This piece is one length of a cable duct's side. It gives 19 rack units of 44.45 mm an opening each, loads a divider with 20 N of cable, and must keep 6 mm cables in. Measure x from its middle, y from the duct's back and z from the rack face.

Into each end slides a neighbour's tongue, 100 long: a trough 37 wide centred on y 40 with its underside at z 3.5, flanges 80 wide at z 10 to 13, and an 18 wide latch with a 1.2 barb toward the rack, 58 from the end. An M8 rack bolt crosses both at 39. At x 136 or -136, depending on the piece's place in the duct, sits a cross member's foot, 156 long, at y 3.5 to 23.5; its nibs end 81.7 either side of its centre, at z 11.5 to 14.5. Its 5 mm thread-forming screws arrive 65 either side of that centre, at y 55, z 16. The door's edges begin at y 258, and its middle, from z 35 inward, at y 233. Indoors, V-0, 48,000 a year.

Nineteen dividers on one spine call for injection moulding, in PC-ABS V-0. The spine is 88 × 16, hollow, with a 3.5 wall and crossed 2.5 ribs that meet the front wall behind the middle fifteen fingers.

Each finger is a channel open toward the rack, 14 × 14.5 at the root. At mid-length, 20 N × 78 mm gives about 4 MPa. Tips 40 long leave 4.45 mm between them, less than a 6 mm cable.

At each end, gussets carry the tongue's flanges at z 10 and four lips hold them down from z 13.3. A 30 × 22 window catches the barb, and an 18 × 9 slot passes the rack bolt. Two hooks a seat grip the foot's nibs until screws enter the cored bosses. Every lip and hook has a window beneath it, so the mould forms its underside without slides. Both ends have the same socket, so one mould serves every row.

CAD program (FreeCAD, mm):

```python
"""Long side. Nineteen fingers, and a socket at each end; one mould serves all four rows."""

import FreeCAD as App
import Part
from FreeCAD import Vector
from math import atan2, degrees, hypot, radians, sqrt, tan

U = 44.45  # rack unit of the 19-inch rack, EIA-310: one finger and one opening a unit
DRAFT, RIB_DRAFT = 1, 0.5
PLAY = 0.3  # between mouldings that slide together
PILOT_D, PILOT_L, PILOT_BOSS = 4, 13, 10
LONG_UNITS = 19
LONG = LONG_UNITS * U
WALL, RIB = 3.5, 2
SPINE_D, SPINE_T, SPINE_R, SPINE_INNER_R = 88, 16, 2.5, 1.5
SEAM = 0.2  # the piece stands off the plane of the duct's back, clear of the gate marks of a duct behind it
RIB_TOP, BRACE_T, BRACE_RUN = 14, 2.5, 38  # crossed inner ribs that meet the front wall behind the middle fifteen fingers
FINGER_ROOT, FINGER_END = (14, 15), (11, 6.5)  # height along the row, thickness
FINGER_WALL, FINGER_FLOOR, FINGER_R, FINGER_FLARE, FINGER_SET = 3, 3, 2.5, 4.5, 0.5
TIP_Y, TIP_L, TIP_D, TIP_CORE = 245, 40, 7, 2.4
FLUTE_FROM, FLUTE_TO, FLUTE_W, FLUTE_DEEP = (112, 4), (156, 64), 4, 0.4
TIE_SLOT_AT, TIE_SLOT = (120, 13), (36, 4)  # from one end of the long side
DIMPLE_AT, DIMPLE_D = (153, 22), 12  # from each end of the long side
LIP_AT, LIP_L, LIP_W = (21, 74), 28, 6.5
SOCKET_Y = (WALL, SPINE_D - 4)  # the front wall is thicker here, where it bridges the lips' windows
JOINT_Y = 40
RACK_SLOT_AT, RACK_SLOT = 39, (18, 9)  # M8 rack bolt on an ISO 7093 washer of 24, at 4 N m; a post 76 deep takes one duct's column of slots
CATCH_AT, CATCH = 58, (30, 22)
TONGUE_L = 100
TONGUE_T = 3
TROUGH_W = 37
FLANGE_Z = 10
GUSSET_AT, GUSSET_T = (5, 37, 47.5, 58, 90), 3  # beside the lips' windows, they root the two end fingers
SEAT_AT = 136  # from the middle of the long side
HOOK_SPAN, HOOK_Y, HOOK_WINDOW = 157, 15, (7, 12)
HOOK_T, HOOK_BARB, HOOK_UNDER, HOOK_TOP = 1.5, 1.6, 14.5, 18
CROSS_H = 156
CROSS_D = 20
RAIL_H = 26
BOLT_Y = (CROSS_H - RAIL_H) / 2
FENCE_Y = WALL + CROSS_D + PLAY
BRACE_RISE = SPINE_D - WALL - FENCE_Y
BRACE_Y = FENCE_Y + (RIB + BRACE_RISE) / 2  # where the inner ribs cross, and the screws' bosses stand
SLOPE = tan(radians(DRAFT))


def span(middle, size):
    return middle - size / 2, middle + size / 2


def row(count):
    """Offsets of a centred row, one a rack unit."""
    return [Vector((i - (count - 1) / 2) * U, 0, 0) for i in range(count)]


def drafted(corners, z0, z1):
    """A block that narrows from z0 to z1, on anticlockwise corners (x, y, radius); a hollow corner has a negative radius."""
    points = [Vector(x, y, z0) for x, y, radius in corners]
    rise, inset = Vector(0, 0, z1 - z0), SLOPE * abs(z1 - z0)
    rulings, rounds = [], []
    for i, (x, y, radius) in enumerate(corners):
        before = (points[i] - points[i - 1]).normalize()
        after = (points[(i + 1) % len(points)] - points[i]).normalize()
        inward = [Vector(-d.y, d.x, 0) for d in (before, after)]
        mitre = (inward[0] + inward[1]) * (1 / (1 + inward[0].dot(inward[1])))
        if radius:
            centre = points[i] + mitre * radius
            first, last = [(centre - n * radius, centre - n * (radius - inset) + rise) for n in inward]
            rounds.append([Part.makeLine(*first).revolve(centre, before.cross(after), degrees(before.getAngle(after)))])
        else:
            first = last = (points[i], points[i] + mitre * inset + rise)
            rounds.append([])
        rulings.append((first, last))
    faces = []  # in order around the block
    for i in range(len(rulings)):
        (a, b), (c, d) = rulings[i - 1][1], rulings[i][0]
        faces += [Part.Face(Part.makePolygon([a, c, d, b, a])), *rounds[i]]
    caps = []
    for z in (z0, z1):
        rim = [edge for face in faces for edge in face.Edges if abs(edge.CenterOfMass.z - z) < 1e-6]
        caps.append(Part.Face(Part.Wire(rim)))
    return Part.Solid(Part.Shell(faces + caps))


def pad(xs, ys, z0, z1, radius=0):
    """A drafted block or window."""
    (x0, x1), (y0, y1) = sorted(xs), sorted(ys)
    return drafted([(x0, y0, radius), (x1, y0, radius), (x1, y1, radius), (x0, y1, radius)], z0, z1)


def oblong(length, width, z=0):
    """The outline of a slot with round ends, along x."""
    x, r = (length - width) / 2, width / 2
    return Part.Wire([
        Part.makeLine(Vector(-x, -r, z), Vector(x, -r, z)),
        Part.Arc(Vector(x, -r, z), Vector(x + r, 0, z), Vector(x, r, z)).toShape(),
        Part.makeLine(Vector(x, r, z), Vector(-x, r, z)),
        Part.Arc(Vector(-x, r, z), Vector(-x - r, 0, z), Vector(-x, -r, z)).toShape(),
    ])


def slot(at, size, z0, z1):
    """A drafted slot with round ends."""
    narrowing = 2 * SLOPE * abs(z1 - z0)
    outlines = [oblong(size[0], size[1], z0), oblong(size[0] - narrowing, size[1] - narrowing, z1)]
    return Part.makeLoft(outlines, True, True).translated(Vector(at[0], at[1], 0))


def pilot():
    """The cored hole for a frame screw, down from the top of the spine."""
    lean = tan(radians(RIB_DRAFT)) * PILOT_L / 2
    return Part.makeCone(PILOT_D / 2 - lean, PILOT_D / 2 + lean, PILOT_L, Vector(0, 0, SPINE_T - PILOT_L))


def rod(length, diameter):
    """A rod along x with ball ends."""
    r = diameter / 2
    ball, k = length / 2 - r, r * sqrt(0.5)
    left, right = Vector(-length / 2, 0, 0), Vector(length / 2, 0, 0)
    profile = Part.Wire([
        Part.Arc(left, Vector(-ball - k, -k, 0), Vector(-ball, -r, 0)).toShape(),
        Part.makeLine(Vector(-ball, -r, 0), Vector(ball, -r, 0)),
        Part.Arc(Vector(ball, -r, 0), Vector(ball + k, -k, 0), right).toShape(),
        Part.makeLine(right, left),
    ])
    return Part.Face(profile).revolve(Vector(0, 0, 0), Vector(1, 0, 0), 360)


def finger():
    """A tapered channel, open toward the rack and rounded toward the cables, with a T-shaped tip."""
    root, end, heel = FINGER_ROOT[0] / 2, FINGER_END[0] / 2, SPINE_D - 0.5
    fall = (FINGER_ROOT[1] - FINGER_END[1]) / (TIP_Y - SPINE_D)

    def under(depth):
        """The space more than depth below the finger's sloping top."""
        y0, y1 = SPINE_D - 20, TIP_Y + 20
        z0, z1 = [FINGER_ROOT[1] - fall * (y - SPINE_D) - depth * hypot(1, fall) for y in (y0, y1)]
        profile = [Vector(-20, y, z) for y, z in ((y0, -1), (y1, -1), (y1, z1), (y0, z0), (y0, -1))]
        return Part.Face(Part.makePolygon(profile)).extrude(Vector(40, 0, 0))

    def along(edge):
        return heel - 1 < edge.CenterOfMass.y < TIP_Y - 1

    half = [(root + FINGER_FLARE + 2, SPINE_D - 10, 0), (root + FINGER_FLARE + 2, heel, 0), (root, heel, -FINGER_FLARE), (end, TIP_Y, 0)]
    plan = [*half, *[(-x, y, r) for x, y, r in reversed(half)]]
    half = [(root - FINGER_WALL, SPINE_D + 0.5, 0), (end - FINGER_WALL, TIP_Y - TIP_D / 2 - 1, 0)]
    channel = drafted([*half, *[(-x, y, r) for x, y, r in reversed(half)]], FINGER_SET, SPINE_T).common(under(FINGER_FLOOR))
    upper, lower = [drafted(plan, WALL, z) for z in (SPINE_T + 1, FINGER_SET)]
    body = upper.fuse(lower).common(under(0)).removeSplitter()
    for pick, radius in ((max, FINGER_R), (min, 1)):
        face = pick(body.Faces, key=lambda f: f.CenterOfMass.z)
        body = body.makeFillet(radius, [edge for edge in face.Edges if along(edge)])
    return (
        body.cut(Part.makeBox(40, 40, 40, Vector(-20, SPINE_D - SPINE_R - 40, -20)))
        .cut(channel)
        .fuse(rod(TIP_L, TIP_D).translated(Vector(0, TIP_Y, WALL)))
        .cut(slot((0, TIP_Y), (TIP_L - TIP_D, TIP_CORE), WALL + TIP_D / 2 + 0.5, FINGER_WALL))  # cored from the inside
        .removeSplitter()
    )


def hook_window(seat):
    """The pair of windows through which the mould forms the undersides of two hooks."""
    return [pad(span(seat + way * HOOK_SPAN / 2, HOOK_WINDOW[0]), span(HOOK_Y, HOOK_WINDOW[1]), 0, HOOK_UNDER) for way in (1, -1)]


def lip_spans():
    return [span(end * (LONG / 2 - at), LIP_L) for end in (1, -1) for at in LIP_AT]


def lip_windows():
    """The windows through which the mould forms the undersides of the sockets' lips."""
    return [pad(xs, ys, 0, FLANGE_Z + TONGUE_T + PLAY) for xs in lip_spans() for ys in ((SOCKET_Y[0], SOCKET_Y[0] + LIP_W), (SOCKET_Y[1] - LIP_W, SOCKET_Y[1]))]


def side(units, seats, room, ribbed):
    """Spine and fingers, hollow over the length room, ribbed over the length ribbed, with hooks and bosses for a cross member at each seat."""
    xs, far, hole = span(0, units * U), (HOOK_SPAN + HOOK_WINDOW[0]) / 2, pilot()

    run, drop = HOOK_BARB - 0.4, HOOK_TOP - HOOK_UNDER - 1
    corners = [(far + run, HOOK_TOP + drop), (far - 2 * run, HOOK_TOP + drop), (far - 2 * run, HOOK_TOP - 2 * drop)]
    bevel = Part.Face(Part.makePolygon([Vector(x, -30, z) for x, z in [*corners, corners[0]]])).extrude(Vector(0, 60, 0))
    hook = pad((far - HOOK_BARB, far + HOOK_T), span(HOOK_Y, HOOK_WINDOW[1]), 0, HOOK_TOP).cut(bevel)

    strut = pad(span(0, hypot(BRACE_RUN, BRACE_RISE)), span(0, BRACE_T), WALL, RIB_TOP)
    angle = degrees(atan2(BRACE_RISE, BRACE_RUN))
    brace = [strut.rotated(Vector(0, 0, 0), Vector(0, 0, 1), a) for a in (angle, -angle)]

    part = pad(xs, (SEAM, SPINE_D), WALL, 0).fuse(pad(xs, (SEAM, SPINE_D), WALL, SPINE_T)).removeSplitter()
    for pick, radius in ((min, SPINE_R), (max, SPINE_INNER_R)):
        face = pick(part.Faces, key=lambda f: f.CenterOfMass.z)
        part = part.makeFillet(radius, [max(face.Edges, key=lambda e: e.CenterOfMass.y)])
    part = part.cut(pad(span(0, room), (WALL - SLOPE * (SPINE_T - WALL), SPINE_D - WALL + SLOPE * (SPINE_T - WALL)), SPINE_T, WALL))
    part = part.fuse(pad(span(0, ribbed), (FENCE_Y, FENCE_Y + RIB), WALL, RIB_TOP))
    part = part.fuse([s.translated(at + Vector(0, BRACE_Y, 0)) for at in row(int(ribbed / U)) for s in brace]).removeSplitter()

    boss = Part.makeCone(PILOT_BOSS / 2 + SLOPE * (SPINE_T - WALL), PILOT_BOSS / 2, SPINE_T - WALL, Vector(0, 0, WALL))
    for seat in seats:
        part = part.fuse([h.translated(Vector(seat, 0, 0)) for h in (hook, hook.mirror(Vector(0, 0, 0), Vector(1, 0, 0)))])
        part = part.cut(hook_window(seat))
        bolts = [Vector(seat - BOLT_Y, BRACE_Y, 0), Vector(seat + BOLT_Y, BRACE_Y, 0)]
        part = part.fuse([boss.translated(at) for at in bolts])
        part = part.cut([hole.translated(at) for at in bolts]).removeSplitter()

    one = finger()
    return part.fuse([one.translated(at) for at in row(units)]).removeSplitter()


def socket_ribs():
    """Under the tongue's flanges, gussets tie each wall to a rail beside the trough; a taller rib, up to z 14, closes the socket."""
    back, front = span(JOINT_Y, TROUGH_W + 2 * PLAY)
    closed = LONG / 2 - TONGUE_L - 1
    ribs = []
    for end in (1, -1):
        ribs += [pad((end * (closed - 1), end * (LONG / 2 - 1)), ys, WALL, FLANGE_Z) for ys in ((back - BRACE_T, back), (front, front + BRACE_T))]
        ribs += [pad(span(end * (LONG / 2 - at), GUSSET_T), ys, WALL, FLANGE_Z) for at in GUSSET_AT for ys in ((WALL - 1, back - 1), (front + 1, SPINE_D - WALL + 1))]
        ribs.append(pad((end * (closed - 1), end * LONG / 2), (SOCKET_Y[1], SPINE_D - 2), WALL, SPINE_T))
        ribs.append(pad((end * (closed - BRACE_T), end * closed), (back - BRACE_T - 1, SPINE_D - WALL + 1), WALL, RIB_TOP))
    return ribs


part = side(LONG_UNITS, (-SEAT_AT, SEAT_AT), LONG + 10, LONG - 2 * TONGUE_L - 6)
part = part.fuse(socket_ribs()).removeSplitter()
part = part.fuse([pad(xs, ys, 0, SPINE_T) for xs in lip_spans() for ys in ((SOCKET_Y[0] - 0.5, SOCKET_Y[0] + LIP_W), (SOCKET_Y[1] - LIP_W, SOCKET_Y[1] + 0.5))]).removeSplitter()
part = part.cut(lip_windows())
for end in (1, -1):
    part = part.cut(slot((end * (LONG / 2 - RACK_SLOT_AT), JOINT_Y), RACK_SLOT, 0, WALL))
    part = part.cut(pad(span(end * (LONG / 2 - CATCH_AT - CATCH[0] / 2), CATCH[0]), span(JOINT_Y, CATCH[1]), 0, WALL, 1))
    run, rise = end * (FLUTE_TO[0] - FLUTE_FROM[0]), FLUTE_TO[1] - FLUTE_FROM[1]
    flute = Part.Face(oblong(hypot(run, rise) + FLUTE_W, FLUTE_W)).extrude(Vector(0, 0, FLUTE_DEEP))
    flute = flute.rotated(Vector(0, 0, 0), Vector(0, 0, 1), degrees(atan2(rise, run)))
    flute = flute.translated(Vector(end * (FLUTE_FROM[0] + FLUTE_TO[0]) / 2, (FLUTE_FROM[1] + FLUTE_TO[1]) / 2, 0))
    dimple = Part.makeCylinder(DIMPLE_D / 2, FLUTE_DEEP, Vector(end * (LONG / 2 - DIMPLE_AT[0]), DIMPLE_AT[1], 0))
    part = part.cut([flute, dimple])
part = part.cut(slot((TIE_SLOT_AT[0] - LONG / 2, TIE_SLOT_AT[1]), TIE_SLOT, 0, WALL))

result = part.removeSplitter()
Part.show(result)
```
